A toothed belt drives a loom's cam box through a long shaft, because the belt runs far from the box. This housing carries that shaft. Distances are in mm outward from the box's wall.
- Box: wall 13 thick, bored 90, M8 threads right through it at ±39, ±39 round the axis. An O-ring 85 x 3 seals the bore.
- Shaft: 30 in diameter, 771 rpm, in two bearings 30 x 62 x 16. One lies 14 to 30 inside the wall, the other 357 to 373 outside it, followed by 3 for a circlip and a seal 30 x 62 x 7.
- The bevel gear pushes the shaft outward; the circlip holds it the other way.
- The belt pulls with 1.9 kN at 415. Its pulley begins at 386.
- At 142 a guard's arch, 90 wide, spans the housing.
- The box's oil reaches the shaft and must stay in.
- 400 a year.

The housing is a stiff tube 413 mm long with a flange near one end. Cast iron, sand-cast over a core, gives flange and tube in one piece, and the bearing seats are then bored.

The tube is 80 outside, which leaves 5 under the guard's arch, and 54 inside. The outer bearing takes 1.9 x 437 / 387 = 2.1 kN, 351 from the flange. With a modulus of 39,800 mm³, the root sees 19 MPa.

Each seat ends in a shoulder for its bearing. The inner one takes the bevel gear's thrust, the outer one the pull of the circlip. The outer seat is 26 deep: 16 for the bearing, 3 for the circlip and 7 for the seal, beyond which 3 remain to the pulley.

A spigot 90 in diameter and 30 long centres the housing and carries the inner bearing inside the box. Its O-ring groove lies 5 to 9 from the flange, inside the wall's bore. The four M8 threads open into the oil outside that ring, so their bolts are set with thread sealant.

The part in build123d (millimetres):

```python
"""Input housing. x = 0 on the cam box's wall and +x points into the box, so the brief's outward distances are negative here."""

import cmath
import math
from build123d import *

SIDES = (-1, 1)
SLIP = 0.02
HOUSING = {6206: 61.98, 6207: 71.98, 6208: 79.98, 6210: 89.98}  # M7, where no circlip holds the outer ring
STOCK = 3
SPIGOT_RING = 7
CAM_AXIS = (1950, 200)
CAM_BOX = (1828, 2072, 335, 620, 295)
SNOUT_END, SNOUT_BEARING, SNOUT_BOLTS, SNOUT_SPIGOT, SNOUT_FLANGE, SNOUT_CORE = 1445, 1455, (39, 39), 90, 14, 54
BEVEL_SEAT = -108


def four(half, centre=(0, 0)):
    return [(centre[0] + a * half[0], centre[1] + b * half[1]) for a in SIDES for b in SIDES]


CLEAR = {3: 3.2, 4: 4.5, 5: 5.5, 6: 6.6, 8: 9, 10: 11, 12: 13.5, 16: 17.5}
WAYS = {"+x": (1, 0, 0), "-x": (-1, 0, 0), "+y": (0, 1, 0), "-y": (0, -1, 0), "+z": (0, 0, 1), "-z": (0, 0, -1)}


def closed(runs):
    """A face bounded by runs of one point (a corner) or three (an arc), joined by straight lines."""
    edges = []
    for run, following in zip(runs, runs[1:] + runs[:1]):
        if len(run) == 3:
            edges.append(Edge.make_three_point_arc(*run))
        if math.dist(run[-1], following[0]) > 1e-6:
            edges.append(Edge.make_line(run[-1], following[0]))
    return Face(Wire(edges))


def outline(points):
    """A polygon through (u, v) or (u, v, corner radius)."""
    spots, runs = [complex(*p[:2]) for p in points], []
    for k, (point, spot) in enumerate(zip(points, spots)):
        run = [spot]
        if len(point) > 2 and point[2]:
            into = (spot - spots[k - 1]) / abs(spot - spots[k - 1])
            turn = cmath.phase((spots[(k + 1) % len(spots)] - spot) / into)
            start = spot - into * point[2] * abs(math.tan(turn / 2))
            centre = start + into * 1j * math.copysign(point[2], turn)
            run = [centre + (start - centre) * cmath.rect(1, turn * part) for part in (0, 0.5, 1)]
        runs.append([(p.real, p.imag) for p in run])
    return closed(runs)


def discs(diameter, centres=((0, 0),)):
    return Sketch([Face(Wire.make_circle(diameter / 2, Plane((u, v, 0)))) for u, v in centres])


def plane_at(axis, at):
    return {"x": Plane.YZ.offset(at), "y": Plane.XZ.offset(-at), "z": Plane.XY.offset(at)}[axis]


def pad(axis, sketch, start, end, mode=Mode.ADD):
    extrude(plane_at(axis, min(start, end)) * sketch, amount=abs(end - start), dir=WAYS["+" + axis], mode=mode)


def faced(way, at):
    """Machines off all that stands beyond that coordinate."""
    split(bisect_by=Plane(Vector(WAYS["+" + way[1]]) * at, z_dir=WAYS[way]), keep=Keep.BOTTOM)


def pocket(axis, sketch, start, end):
    pad(axis, sketch, start, end, Mode.SUBTRACT)


def bore(axis, diameter, start, end, centres=((0, 0),)):
    pocket(axis, discs(diameter, centres), start, end)


def turned(axis, profile, mode=Mode.ADD):
    """Revolves a profile of (place along the axis, radius)."""
    plane = {"x": Plane.XY, "y": Plane.YZ, "z": Plane.ZX}[axis]
    revolve(plane * outline(profile), Axis((0, 0, 0), WAYS["+" + axis]), mode=mode)


def sealed_spigot(diameter, length):
    """Turns a flange's face at x = 0 and its f7 spigot, with a lead-in and the groove for an O-ring of 3."""
    r = diameter / 2 - SLIP
    groove = [(SPIGOT_RING - 2, r), (SPIGOT_RING - 2, r - 2.4), (SPIGOT_RING + 2, r - 2.4), (SPIGOT_RING + 2, r)]
    turned("x", [(0, diameter), (0, r), *groove, (length - 1.5, r), (length, r - 1), (length, diameter)], Mode.SUBTRACT)
    faced("+x", length)


def input_casting():
    """Without its cored bore."""
    end, nose = SNOUT_END - CAM_BOX[0] - STOCK, CAM_AXIS[0] + BEVEL_SEAT + 16 - CAM_BOX[0] + STOCK
    back, spigot = -SNOUT_FLANGE - STOCK, SNOUT_SPIGOT / 2 + STOCK
    turned("x", [(end - 2, 0), (end, 40), (back - 2, 40, 3), (back, 65), (STOCK, 65), (STOCK + 1.5, spigot, 3), (nose, spigot), (nose + 2.5, 0)])


end, seat = SNOUT_END - CAM_BOX[0], CAM_AXIS[0] + BEVEL_SEAT - CAM_BOX[0]
with BuildPart() as part:
    input_casting()
    faced("-x", end)
    turned("x", [(-30, 41), (-SNOUT_FLANGE, 41, 1), (-SNOUT_FLANGE, 70), (-30, 70)], Mode.SUBTRACT)
    sealed_spigot(SNOUT_SPIGOT, seat + 16)
    bore("x", SNOUT_CORE, end, seat)
    bore("x", HOUSING[6206], end, SNOUT_BEARING + 16 - CAM_BOX[0])  # housing seats 6206
    bore("x", HOUSING[6206], seat, seat + 16)
    bore("x", CLEAR[8], -SNOUT_FLANGE, 0, four(SNOUT_BOLTS))

result = part.part
```
